Two of these close the ends of a permanent-magnet rotor, 20,000 a year. They hold the sheet stack on the shaft and give metal to drill away when the rotor is balanced. They must not lead the magnets' flux from pole to pole.

Datum: the stack's end face on the axis. The shaft's seat is 34.04 mm, and there are 3 mm of it beyond the stack at each end; at the front a 38 mm collar follows. Five pegs of 2 mm stand up to 0.25 mm out of the end sheet, on a radius of 21 mm. The magnets' crowns lie at radius 32.7 mm. A glass band 0.3 mm thick is wound over them and must run on flat over the ring, ending 0.5 mm before its outer face. The stator's bore is 67.5 mm. Speed reaches 3000 rpm, with the rotor hot.

The ring has to be non-magnetic, dense enough for small drillings to count, and cheap to machine. Brass C360 is all three, and a plain round part suits turning from tube.

The thickness is 3 mm, the whole seat. The 33.98 mm bore presses on the shaft with 0.06 mm, so no screw or glue is needed. The outside is 65.4 mm, level with the magnet crowns, so the band lies flat from magnets to ring and still runs 0.75 mm clear of the stator.

A relief 46 mm across and 0.35 mm deep in the inner face clears the 0.25 mm pegs. The ring then bears flat on the sheet outside them. A 0.5 mm chamfer on the outer face gives the band its end and leaves no sharp edge under the glass. One shape serves both ends, turned over.

The model, in CadQuery:

```python
"""Balance ring."""

import cadquery as cq

PRESS = 0.04
RING_PRESS = 0.06
LEAD_IN = 0.5
CORE_FLAT = 29
CORE_SEAT_D = 34
MAGNET_T = 3.7
BALANCE_D, BALANCE_BORE, BALANCE_T = 2 * (CORE_FLAT + MAGNET_T), CORE_SEAT_D + PRESS - RING_PRESS, 3
BALANCE_RELIEF_D, BALANCE_RELIEF = 46, 0.35  # for the end sheet's pegs

ring = (
    cq.Workplane("XY")
    .circle(BALANCE_D / 2)
    .circle(BALANCE_BORE / 2)
    .extrude(BALANCE_T)
    .faces(">Z")
    .edges()
    .chamfer(LEAD_IN)
)
relief = cq.Workplane("XY").circle(BALANCE_RELIEF_D / 2).extrude(BALANCE_RELIEF)

result = ring.cut(relief)
```
